Four long, narrow chambers in the hot shield of a wafer-coating head are filled with nitrogen, which then seeps out through a screen. This part spreads the nitrogen along one chamber.

- The chamber lies between two stainless end plates with inner faces 252 mm apart.
- Each plate has a round socket, 4.85 mm in diameter and 5.5 mm deep, on the part's axis. A 3.3 mm hole in the socket's floor feeds nitrogen, so the part is fed from both ends.
- Flow: about 5 L/min per chamber, measured cold.
- The screen passes as close as 0.6 mm to a 4.76 mm circle round the axis. The chamber's solid back is 3.5 to 8 mm from that circle, on one side. No jet may blow straight at the screen.
- The part may run 350 K hotter than the frame that spaces the plates; shield surfaces reach 400 °C.
- 400 a year, for all four chambers.

A straight tube with a row of holes does this job with two operations, sawing and drilling in a jig. The stock is 4.76 × 0.7 mm 316L, which slips into the 4.85 mm sockets and stands 400 °C.

Twenty holes of 0.8 mm at 12 mm pitch cover 228 mm of the chamber. Each end feeds ten of them: 5.0 mm² of holes from 8.9 mm² of bore, so the holes throttle the flow more than the tube does. Fed from one end, the holes' 10 mm² would exceed the bore and the flow would be less even.

All the holes are on one side. Jets leave at about 83,300 / 10 = 8,300 mm/s cold, and at up to 8,300 × 673 / 293 = 19,000 mm/s at 400 °C, so the row is turned to the solid back, which breaks them up before the gas reaches the screen.

The tube is 261 mm long, 2 mm less than the distance between the socket floors. Brazed at one end only, it is free to grow at the other, and it grows 261 × 17e-6 × 350 = 1.55 mm. That leaves 0.45 mm for sawing error. A tube of 261.5 mm would lack 0.06 mm of room and press on the socket's floor, even if sawn exactly to length. The free end still sits 3.5 mm deep in its socket when cold.

The model, in FreeCAD:

```python
"""Conduit. Fed from both ends; its jets strike the plenum's back, which spreads them."""

import FreeCAD as App
import Part
from FreeCAD import Vector

PURGE_D, PURGE_WALL = 4.76, 0.7  # 3/16 inch tube: shield nitrogen
RISER_Y = 134
RISER_INSET = 8
SHIELD_L = 2 * (RISER_Y - RISER_INSET)
GROWTH = 2  # end play between the socket floors, for 1.55 of growth over the frame that spaces the plates, and sawing error
FLOAT_L = SHIELD_L - GROWTH
CONDUIT_SEAT = 5.5
CONDUIT_HOLE = 0.8
CONDUIT_PITCH = 12
CONDUIT_COUNT = 20
CONDUIT_L = FLOAT_L + 2 * CONDUIT_SEAT


def straight_tube(d, wall, start, length):
    """A tube along y."""
    base = Vector(0, start, 0)
    along = Vector(0, 1, 0)
    outer = Part.makeCylinder(d / 2, length, base, along)
    bore = Part.makeCylinder(d / 2 - wall, length, base, along)
    return outer.cut(bore)


conduit = straight_tube(PURGE_D, PURGE_WALL, -CONDUIT_L / 2, CONDUIT_L)
holes = []
for i in range(CONDUIT_COUNT):
    y = (i - (CONDUIT_COUNT - 1) / 2) * CONDUIT_PITCH
    holes.append(Part.makeCylinder(CONDUIT_HOLE / 2, PURGE_D, Vector(0, y, 0)))
conduit = conduit.cut(holes)

result = conduit
Part.show(result)
```
